This part holds the turning core of a tailgate's key lock and fixes it to a 2 mm steel plate. With z = 0 on the plate's outside and the key's axis as centre, the plate has a 27 mm hole and three 4.4 mm holes on a 20 mm radius at 90, 190 and 335 degrees. The core is up to 16.85 mm in diameter from z = -7 to 34.5, with a 21.8 mm head above. A 3 mm locking bar, 12 mm long from z = 14.2, stands 0.9 mm out past an 8.5 mm radius at 90 degrees and must be pushed inward when the core is forced round. A 2 mm cam at z = -17.8 has a notch for a stop 5 mm wide at 90 degrees. A return spring of 13.8 mm outside diameter needs an anchor behind the plate. A sealing ring sits at z = 34.5, and a snap-on bezel outside the core's head. Key torque is 1.5 N m; rain gets in; 300,000 a year.

Zinc, hot-chamber die cast, gives bore, groove, studs and stop in one piece. Two end slides form the hollows, and only the 17 mm bore is reamed, which leaves the core 0.075 mm of play all round.

The bar's groove has flanks at 45 degrees, so turning the core pushes the bar inward. A 47.5 mm foot sits on the plate. Its three 4 mm studs pass through and are staked into 6 mm heads, with no screws to buy.

Behind the plate a spigot guides the core's rear end close to the cam. From it a prong runs back: it anchors the return spring, and the 5 mm lug on its end enters the cam's notch as the stop.

At the front a 38 mm collar carries the sealing ring, and above it the 26 mm nose has a snap groove 0.7 mm deep. The groove's outer wall is only 10 degrees from square, so the bezel holds against an outward push. A slot at 270 degrees lets water drain. Hollows round the bore keep the casting's walls even.

CAD program (FreeCAD, mm):

```python
"""Cylinder housing."""

import FreeCAD as App
import Part
from FreeCAD import Vector
from math import cos, radians, sin, tan

DRAFT, WALL = 0.7, 2  # of mouldings and castings
T = 2
RETURN_SPRING = (1.2, 6.3, 4.5, 9, 5.2, 5)
FOOT_D, FOOT_H, BODY_D, NECK_D, COLLAR_D, COLLAR_Z = 47.5, 4, 30, 24, 38, 34.5
POCKET_X, POCKET_W, POCKET_H = 31, 11.8, 23
DRAINS = ((5.8, 8.4, 25), (2.8, 23, 29.5))  # width, from, to
BORE_D = 17
NOSE_D = 26
NOSE_Z = 42.3
SPIGOT_D, SPIGOT_Z, PRONG_Z, LUG_W = 21.2, -7, -15.5, 5
STUD_D, STUD_HEAD, STUD_R, STUD_ANGLES = 4, (6, 1.3), 20, (90, 190, 335)
DISC_D = 12.8
STACK_Z = 14
TIP_Z = STACK_Z - 0.5
BAR_D = 3
BAR_Y = (DISC_D + BAR_D) / 2
CAP_D = 21
SNAP_Z = 36.2
SNAP_DEPTH = 0.7
SNAP_SLOPE = tan(radians(10))  # the groove's outer wall is nearly square: it holds the bezel against the seal's push

ORIGIN, X_AXIS, Z_AXIS = Vector(0, 0, 0), Vector(1, 0, 0), Vector(0, 0, 1)


def polar(r, angle):
    return Vector(r * cos(radians(angle)), r * sin(radians(angle)), 0)


def outline(*corners):
    """A closed wire in the XY plane through corners (x, y) or (x, y, radius)."""
    points = [Vector(c[0], c[1], 0) for c in corners]
    stops = []
    for i, corner in enumerate(corners):
        point = points[i]
        r = corner[2] if len(corner) > 2 else 0
        if r:
            back = (points[i - 1] - point).normalize()
            ahead = (points[(i + 1) % len(points)] - point).normalize()
            half = back.getAngle(ahead) / 2
            start = point + back * (r / tan(half))
            middle = point + (back + ahead).normalize() * (r / sin(half) - r)
            end = point + ahead * (r / tan(half))
            stops.append((start, middle, end))
        else:
            stops.append((point,))
    edges = []
    for i, stop in enumerate(stops):
        edges.append(Part.LineSegment(stops[i - 1][-1], stop[0]).toShape())
        if len(stop) == 3:
            edges.append(Part.Arc(*stop).toShape())
    return Part.Wire(edges)


def oblong(x0, y0, x1, y1, r=0):
    """The corners of a rectangle."""
    return (x0, y0, r), (x1, y0, r), (x1, y1, r), (x0, y1, r)


def drafted(x0, y0, x1, y1, z0, z1, angle=DRAFT, r=0):
    """A rectangular prism that has the given size at z0 and narrows toward z1."""
    d = abs(z1 - z0) * tan(radians(angle))
    near = outline(*oblong(x0, y0, x1, y1, r))
    far = outline(*oblong(x0 + d, y0 + d, x1 - d, y1 - d, r - d if r else 0))
    return Part.makeLoft([near.translated(Vector(0, 0, z0)), far.translated(Vector(0, 0, z1))], True, True)


def turned(*corners):
    """A solid of revolution about z through corners (r, z) or (r, z, radius)."""
    return Part.Face(outline(*corners)).rotated(ORIGIN, X_AXIS, 90).revolve(ORIGIN, Z_AXIS, 360)


def upright(*corners):
    """A face in the YZ plane through corners (y, z) or (y, z, radius)."""
    return Part.Face(outline(*corners)).rotated(ORIGIN, Vector(1, 1, 1), 120)


def cylinder_hollows():
    """What the die's two end slides form: the bore from both ends; the bar's groove; a hollow round the bore, and the side pocket."""
    apex = BAR_Y + BAR_D / 2 * 2**0.5 + 0.2
    bore = turned(
        (0, SPIGOT_Z), (BORE_D / 2, SPIGOT_Z), (BORE_D / 2, COLLAR_Z),
        (CAP_D / 2 + 0.7, COLLAR_Z, 0.4), (CAP_D / 2 + 0.85, NOSE_Z), (0, NOSE_Z)
    )
    ends = []
    for z in (TIP_Z, COLLAR_Z):
        d = (z - TIP_Z) * tan(radians(DRAFT))
        y0, y1, tip = apex - 4 - d, apex - 0.5 + d, apex + d * 2**0.5
        end = outline((tip - y0, y0), (tip - y1, y1), (y1 - tip, y1), (y0 - tip, y0))
        ends.append(end.translated(Vector(0, 0, z)))
    groove = Part.makeLoft(ends, True, True)
    # The seam lies at 270 degrees, where the hollow is interrupted
    around = turned(
        (SPIGOT_D / 2, 0), (BODY_D / 2 - 1.7, 0), (BODY_D / 2 - 2, STACK_Z, 0.9), (SPIGOT_D / 2 + 0.3, STACK_Z, 0.9)
    ).rotated(ORIGIN, Z_AXIS, -90)
    around = around.cut(drafted(-5.2, -BODY_D, 5.2, 0, STACK_Z, DRAINS[0][1] - WALL, 2))
    side = drafted(BODY_D / 2 + 0.3, 2.2 - POCKET_W / 2, POCKET_X - 3, POCKET_W / 2 - 2.2, POCKET_H - 2.5, 0, -DRAFT, 2)
    return bore, groove, around, side


foot, body, neck, nose = FOOT_D / 2, BODY_D / 2, NECK_D / 2, NOSE_D / 2

# Two turned parts, so that the lower seam vanishes in the side pocket and the upper one in the drains
middle_z = 16
lower = turned(
    (0, SPIGOT_Z), (SPIGOT_D / 2 - 0.15, SPIGOT_Z), (SPIGOT_D / 2, 0), (foot, 0), (foot, FOOT_H, 0.5), (body, FOOT_H + 0.4, 7.5),
    (body, middle_z), (0, middle_z),
)
upper = turned(
    (0, middle_z), (body, middle_z), (body, 18.5, 0.6), (neck, 24.5, 0.6),
    (neck, COLLAR_Z - 2.6, 2), (COLLAR_D / 2, COLLAR_Z - 1.7, 0.4), (COLLAR_D / 2, COLLAR_Z - 0.2, 0.4), (nose - SNAP_DEPTH, COLLAR_Z + 0.1, 0.4),
    (nose - SNAP_DEPTH, SNAP_Z), (nose, SNAP_Z + SNAP_DEPTH * SNAP_SLOPE), (nose, NOSE_Z - 2.3), (nose - SNAP_DEPTH, NOSE_Z), (0, NOSE_Z),
).rotated(ORIGIN, Z_AXIS, -90)
housing = lower.fuse(upper)
for width, z0, z1 in DRAINS:
    drain = drafted(-width / 2, z0, width / 2, z1, BORE_D / 2 - 2, BORE_D / 2 - 2 + foot, -2, 0.5)
    housing = housing.cut(drain.rotated(ORIGIN, X_AXIS, 90))

# Flats on both sides of the rib at 270 degrees
for side in (1, -1):
    flat = upright((-foot - 1, FOOT_H), (0.4 - body, FOOT_H + 0.3, 0.5), (0.4 - body, 11), (-body - 1, 14), (-foot - 1, 14))
    housing = housing.cut(flat.translated(Vector(side * 2.3, 0, 0)).extrude(Vector(side * foot, 0, 0)))

# the side pocket, drafted both ways from the parting
w, rise = POCKET_W / 2, 0.15
pocket = Part.Face(outline(
    (neck - 2, -w), (POCKET_X, -w, 2), (POCKET_X + rise, 0), (POCKET_X, 2, 2), (POCKET_X - 4, w, 2), (neck - 2, w),
)).extrude(Vector(0, 0, POCKET_H + 1))
above = upright(
    (w + 1, POCKET_H + 2), (w + 1, POCKET_H - rise), (0, POCKET_H), (-w - 1, POCKET_H - rise), (-w - 1, POCKET_H + 2),
).extrude(Vector(POCKET_X + 1, 0, 0))
housing = housing.fuse(pocket.cut(above)).removeSplitter()


def joins_pocket(edge):
    """Whether the edge lies where the pocket's sides meet the body."""
    c = edge.CenterOfMass
    return abs(abs(c.y) - w) < 0.01 and 0 < c.x < foot and FOOT_H + 0.2 < c.z < POCKET_H - 0.2


housing = housing.makeFillet(1.5, [edge for edge in housing.Edges if joins_pocket(edge)])

# A prong holds the return spring's straight leg and backs the cam; the lug on its end limits the cam's turn
inner, outer = BORE_D / 2 + 0.1, SPIGOT_D / 2 - 0.2
slope = (SPIGOT_Z - PRONG_Z + T) * tan(radians(DRAFT))
prong = turned(
    (inner, SPIGOT_Z), (outer, SPIGOT_Z), (outer - slope, PRONG_Z - T), (inner + slope, PRONG_Z - T)
).common(drafted(-7.2, RETURN_SPRING[1] + RETURN_SPRING[0] / 2, 7.2, foot, SPIGOT_Z, PRONG_Z - T))
for x in (LUG_W / 2, -LUG_W / 2 - foot):
    beside_lug = Part.makeBox(foot, FOOT_D, T, Vector(x, -foot, PRONG_Z - T))
    prong = prong.cut(beside_lug)
housing = housing.fuse(prong)

head_d, head_h = STUD_HEAD
stud = turned((0, 0), (STUD_D / 2, 0), (STUD_D / 2, -T), (head_d / 2, -T), (head_d / 2, -T - head_h, 0.8), (0, -T - head_h))
for a in STUD_ANGLES:
    housing = housing.fuse(stud.translated(polar(STUD_R, a)))

for hollow in cylinder_hollows():
    housing = housing.cut(hollow)

result = housing.removeSplitter()
Part.show(result)
```
